- Holds an air sensor board under a helicopter pod's tail. Outside air must reach it; spray must not.
- Datum: front M3 hole in the hull's underside; r rearward, d down (mm). The underside falls 8° to the rear.
- Hull: M3 clearance holes at r 0 and 42.5, screws coming from inside; an 8 mm lead hole at r 27.
- Board: 28 x 20, centred at r 21.3, d 29.7, carried by a separate floor.
- Floor: top at d 35.7, held by four 2.2 tapping screws from below, at r -2.9 and 45.4, 10.9 to each side.
- Stick-on membranes, 8 across, are available for openings.
- Sealant closes the joints with the hull and the floor.
- Drag about 4 N at 70 m/s; -30 to +45 °C.
- 100 a year; moulds are ruled out.

The hull is the roof and the floor is separate, so this part is only a ring of walls with posts inside. Sintered PA12 makes that in one piece without a mould, including the top edge cut at 8° to meet the hull.

The box is 55.5 x 29 mm outside with 2 mm walls. That leaves 2.5 mm on each side of the board. Two 10 mm posts run the full height under the hull's screws and take M3 brass inserts at their tops. They pass the ends of the board with about 2 mm to spare, and bear on the hull right round each screw.

Four short bosses, 8 mm high with 1.7 mm pilot holes, take the floor's tapping screws. A 3 mm port in each side lets air through; its flat inner wall gives the 8 mm membrane a place to stick.

The part in CadQuery (millimetres):

```python
"""Lower box. x points forward and z up; the brief's datum, the front M3 hole, is at x -133, y 0, z 71.7."""

from math import radians, tan
import cadquery as cq

BOTTOM_SLOPE = 8
BELLY_X = -66
BELLY_Z = 81.1
SUMP_X = -175.5
BOX_X, BOX_HALF, BOX_Z, BOX_R, BOX_WALL, BOX_PORT_AT = (-182, -126.5), 14.5, 34, 3, 2, (-134, 55.5)
BOX_FOOT_INSET = 3.6
BOX_SCREW_X = (SUMP_X, -133)
SIDES = (-1, 1)


def bottom_z(x):
    return BELLY_Z + (x - BELLY_X) * tan(radians(BOTTOM_SLOPE))


def insert_hole(place, d, length):
    """A hole for a heat-set insert, with room for the screw's tip."""
    x, y, z = place
    bore = cq.Workplane(origin=(x, y, z + 2)).circle((d + 1) / 2).extrude(-(length + 2))
    tip = cq.Workplane(origin=place).circle((d + 0.2) / 2).extrude(-(length + 2))
    return bore.union(tip)


BOX_INSERT_PLACES = [(x, 0, round(bottom_z(x) - 0.5, 1)) for x in BOX_SCREW_X]
AIR_BOARD_AT = (sum(BOX_X) / 2, 0)
BOX_LENGTH = BOX_X[1] - BOX_X[0]
BOX_FEET = (BOX_LENGTH - 2 * BOX_FOOT_INSET, 2 * (BOX_HALF - BOX_FOOT_INSET))
BOX_FLOOR_TOP = BOX_Z + BOX_WALL


def make_lower_box():
    # Walls
    box = (
        cq.Workplane(origin=(*AIR_BOARD_AT, BOX_FLOOR_TOP))
        .rect(BOX_LENGTH, 2 * BOX_HALF)
        .extrude(BELLY_Z - BOX_FLOOR_TOP)
        .edges("|Z")
        .fillet(BOX_R)
    )
    inside = (
        cq.Workplane(origin=(*AIR_BOARD_AT, BOX_Z))
        .rect(BOX_LENGTH - 2 * BOX_WALL, 2 * (BOX_HALF - BOX_WALL))
        .extrude(BELLY_Z + 1 - BOX_Z)
        .edges("|Z")
        .fillet(1)
    )
    box = box.cut(inside)

    # Screw posts and board feet
    posts = (
        cq.Workplane(origin=(0, 0, BOX_FLOOR_TOP))
        .pushPoints([(x, 0) for x in BOX_SCREW_X])
        .circle(5)
        .extrude(45)
    )
    feet = (
        cq.Workplane(origin=(*AIR_BOARD_AT, BOX_FLOOR_TOP))
        .rarray(*BOX_FEET, 2, 2)
        .circle(2.4)
        .extrude(8)
    )
    box = box.union(posts).union(feet)

    # Sloping top, along the belly
    x0, x1 = BOX_X[0] - 1, BOX_X[1] + 1
    above = (
        cq.Workplane("XZ")
        .polyline([(x0, bottom_z(x0)), (x1, bottom_z(x1)), (x1, BELLY_Z + 1), (x0, BELLY_Z + 1)])
        .close()
        .extrude(BOX_HALF + 1, both=True)
    )
    box = box.cut(above)

    # Holes
    for place in BOX_INSERT_PLACES:
        box = box.cut(insert_hole(place, 3, 5))
    foot_holes = (
        cq.Workplane(origin=(*AIR_BOARD_AT, BOX_FLOOR_TOP))
        .rarray(*BOX_FEET, 2, 2)
        .circle(1.7 / 2)
        .extrude(6)
    )
    box = box.cut(foot_holes)
    for side in SIDES:
        port = (
            cq.Workplane("XZ", origin=(BOX_PORT_AT[0], side * BOX_HALF, BOX_PORT_AT[1]))
            .circle(3 / 2)
            .extrude(side * (BOX_WALL + 0.5))
        )
        box = box.cut(port)
    return box


result = make_lower_box()
```
